This part ties a leg-measuring frame to the wearer's heel, inside a low shoe. Ten a year, no moulds.

Datum: the footbed's centreline, below the ankle axis. The footbed is 68 mm wide at the heel. The axis lies 65 mm up, where the ankle is 76 mm across plus a 3 mm pad each side. An aluminium insert is bonded into the outer side: a 19 mm neck on the axis, ending 46 mm out, and a plate 1.5 mm thick and 24 wide, from 12 above to 20 below the axis, its inner face 41 mm out. Its M4 screw is driven from the inside.

The wearer stands on the part through a 6 mm insole, rebated underneath to take the floor, which leaves 4 mm over it. The frame pushes with 10 N at the axis. Keep clear of the Achilles tendon. Four 0.7 mm wires come down the outer side 12 mm ahead of the axis, to an in-line socket 8.25 wide, 9 long and 4.25 high. A second lead runs on under the insole.

The part has to be thin underfoot, stiff at the ankle and made without a mould. Sintered PA12 does this and forms the wire guides in the same print.

The cup is 68 mm wide at the sole and flares to 88 at 42 mm height. With 3 mm walls and two pads, 76 mm remains for the ankle. Pushed with 10 N at 65 mm height, a 45 mm width of wall sees about 10 MPa at its foot.

The floor is 2 mm thick and tapers to 0.8 at the front, so the foot feels no step. Behind the ears the rim dips to 46 mm, below the ankle axis, to free the tendon. The 1 mm rounding of the ears' tops runs on round the heel's rim, and down the ears' front edges to the insole's top at 6 mm height. A rounding of the tops alone would end at 42 mm, where the wall kinks, and the square edges on the 36 mm below could chafe the wearer. Beside the insole the edges stay square.

A 2 mm boss brings the outer wall out to the joint, and a recess takes the insert's plate flush. A 6 mm hole in the inner ear lets a straight driver reach the screw. Outside, a lug takes the cable tie, two cheeks guard the socket, and the second lead lies in a furrow 0.8 mm deep.

The part in CadQuery (millimetres):

```python
"""Foot piece."""

import cadquery as cq

ANKLE_HEIGHT = 65  # over the foot piece's underside; the wearer's shoe adds 25
FLANGE_Z = -14
TIP_R = 1
SOLE_W, CUP_W, FLARE_TOP = 68, 88, 42
CUP_WALL, CUP_FLOOR, CUP_ROUND = 3, 2, 3
HEEL_BACK, HEEL_R = -49, 31
FEATHER_X, PLATE_FRONT, PLATE_EDGE, PLATE_R = 52, 72, 0.8, 24
WALL_FRONT, WALL_BACK, WALL_ABOVE, INNER_WALL_ABOVE, WALL_SWEEP, RIM_R = 18, -27, 16, 8, 24, 1
HEEL_RIM, HEEL_RIM_X, HEEL_RIM_R = 46, -38, 8
CUP_BOSS_D, CUP_BOSS_H, CUP_HOLE = 28, 2, 6
INSERT_W, INSERT_DROP, INSERT_T, INSERT_NECK, BOND = 24, 8, 1.5, 19, 0.2
INSERT_Z = FLANGE_Z - CUP_BOSS_H - CUP_WALL
LEAD_X, FOOT_LUG_Y, FOOT_SOCKET_Y = 12, 39, 26  # up the outer wall, where the joint holds the shoe off: the harness is tied to a lug, and ends in a socket
FOOT_LUG_SPAN, FOOT_LUG_GAP, CHEEK_T, CHEEK_PLAY = 3.2, 1.8, 1.5, 0.2
FURROW_W, FURROW_DEPTH, FURROW_TOP, FURROW_Y, FURROW_R, FURROW_END = 3.6, 0.8, 19, 6, 8, 40  # the insole's lead lies flush in an open furrow, under tape
INSOLE_T = 6  # its top, over the foot piece's underside
LUG_W = 7
LUG_T = 1.6
GH_PITCH = 1.25
GH_H = 4.25
GH_MOUTH = 2.45
INLINE_L = 9  # the in-line socket's length


def outline(corners):
    """A face through corners (x, y, radius)."""
    points = [corner[:2] for corner in corners]
    face = cq.Sketch().polygon([*points, points[0]])
    for x, y, radius in corners:
        if radius:
            face = face.reset().vertices(cq.selectors.NearestToPointSelector((x, y, 0))).fillet(radius)
    return face.reset()


CUP_TOP = ANKLE_HEIGHT + WALL_ABOVE
FOOT_JOINT = cq.Plane.named("XZ", (0, FLANGE_Z - CUP_BOSS_H - CUP_W / 2, ANKLE_HEIGHT))
PLATE_TOP = [(PLATE_FRONT, PLATE_EDGE, 0), (FEATHER_X, CUP_FLOOR, 0)]


def cup_half_width(z):
    return (SOLE_W + (CUP_W - SOLE_W) * min(z / FLARE_TOP, 1)) / 2


WALL = cq.Plane((0, -SOLE_W / 2, 0), (1, 0, 0), (0, -FLARE_TOP, -(CUP_W - SOLE_W) / 2))  # on the outer wall's flare: x forward, y up it, z out of it


def gh_width(ways):
    return (ways - 1) * GH_PITCH + 4.5


def cup_body(inset, bottom, radius):
    sections = []
    for z in (bottom, FLARE_TOP, CUP_TOP + 1):
        back, half, front = HEEL_BACK + inset, cup_half_width(z) - inset, 2 * PLATE_FRONT + inset
        section = outline([(back, -half, HEEL_R - inset), (front, -half, 0), (front, half, 0), (back, half, HEEL_R - inset)])
        sections.append(section.moved(cq.Location((0, 0, z))))
    return cq.Workplane("XY").placeSketch(*sections).loft(ruled=True).faces("<Z").edges("not >X").fillet(radius)


def cup_side(above):
    """Seen from the side: the plate with its feathered edge, the ear at the ankle, and the dip behind it."""
    top = ANKLE_HEIGHT + above
    return outline([(-CUP_W, 0, 0), (PLATE_FRONT, 0, 0), *PLATE_TOP, (WALL_FRONT + 6, CUP_FLOOR, WALL_SWEEP), (WALL_FRONT, top, WALL_ABOVE),
                    (WALL_BACK, top, WALL_ABOVE), (HEEL_RIM_X, HEEL_RIM, HEEL_RIM_R), (-CUP_W, HEEL_RIM, 0)])


# the inner ear is the lower, under the shoe's collar
sides = (
    cq.Workplane("XZ").placeSketch(cup_side(WALL_ABOVE)).extrude(CUP_W)
    .union(cq.Workplane("XZ").placeSketch(cup_side(INNER_WALL_ABOVE)).extrude(-CUP_W))
)
cup = cup_body(0, 0, CUP_ROUND).cut(cup_body(CUP_WALL, CUP_FLOOR, CUP_ROUND / 2)).intersect(sides)

# beside the insole the edges stay square: there the ears run out into the floor, too flat to round
beside_insole = cq.Workplane("XY").box(4 * CUP_W, 2 * CUP_W, 2 * INSOLE_T)
base = cup.intersect(beside_insole)
cup = (
    cup.cut(beside_insole)
    .edges()
    .filter(lambda edge: (edge.Center().z > ANKLE_HEIGHT or edge.Center().x > WALL_FRONT) and edge.Length() > 2 * CUP_WALL)
    .fillet(RIM_R)  # the ears' tops and fronts, and on round the heel
    .union(base)
)

# the plate's front corners
plate = (
    cq.Workplane("XY")
    .box(PLATE_FRONT, 2 * cup_half_width(CUP_FLOOR), CUP_WALL, centered=(False, True, False))
    .edges("|Z").fillet(PLATE_R)
)
cup = cup.cut(cq.Workplane("XY").center(PLATE_FRONT, 0).rect(2 * PLATE_R, CUP_W).extrude(CUP_WALL).cut(plate))

boss = cq.Workplane(FOOT_JOINT).workplane(offset=FLANGE_Z).circle(CUP_BOSS_D / 2).extrude(-CUP_BOSS_H)
neck = cq.Workplane(FOOT_JOINT).workplane(offset=FLANGE_Z).circle(INSERT_NECK / 2 + BOND).extrude(-(CUP_BOSS_H + CUP_WALL))
pocket = (
    cq.Workplane(FOOT_JOINT).workplane(offset=INSERT_Z)
    .center(0, -INSERT_DROP / 2)
    .slot2D(INSERT_DROP + INSERT_W + 2 * BOND, INSERT_W + 2 * BOND, 90)
    .extrude(INSERT_T)
)
hole = cq.Workplane("XZ", origin=(0, CUP_W / 2, ANKLE_HEIGHT)).circle(CUP_HOLE / 2).extrude(2 * CUP_WALL, both=True)
cup = cup.union(boss).cut(neck).cut(pocket).cut(hole)

# the lug: the tie passes under it, and the wires lie on it
lug = (
    cq.Workplane(WALL).workplane(offset=-CHEEK_T)
    .center(LEAD_X, FOOT_LUG_Y)
    .box(LUG_W, FOOT_LUG_SPAN + 2 * CHEEK_T, CHEEK_T + FOOT_LUG_GAP + LUG_T, centered=(True, True, False))
    .edges("|X").fillet(TIP_R)
    .cut(cq.Workplane(WALL).center(LEAD_X, FOOT_LUG_Y).box(LUG_W, FOOT_LUG_SPAN, 2 * FOOT_LUG_GAP))
)

# two cheeks locate and guard the socket
cheeks = (
    cq.Workplane(WALL).workplane(offset=-CHEEK_T)
    .center(LEAD_X, FOOT_SOCKET_Y + INLINE_L / 2 - GH_MOUTH)
    .rarray(gh_width(4) + 2 * CHEEK_PLAY + CHEEK_T, 1, 2, 1)
    .slot2D(INLINE_L, CHEEK_T, 90)
    .extrude(CHEEK_T + GH_H)
)

inner, outer = ([(LEAD_X + side, FURROW_TOP, 0), (LEAD_X + side, FURROW_Y + side, FURROW_R - side), (FURROW_END, FURROW_Y + side, 0)] for side in (FURROW_W / 2, -FURROW_W / 2))
furrow = cq.Workplane(WALL).placeSketch(outline([*outer, *inner[::-1]])).extrude(FURROW_DEPTH, both=True)

result = cup.union(lug).union(cheeks).cut(furrow)
```
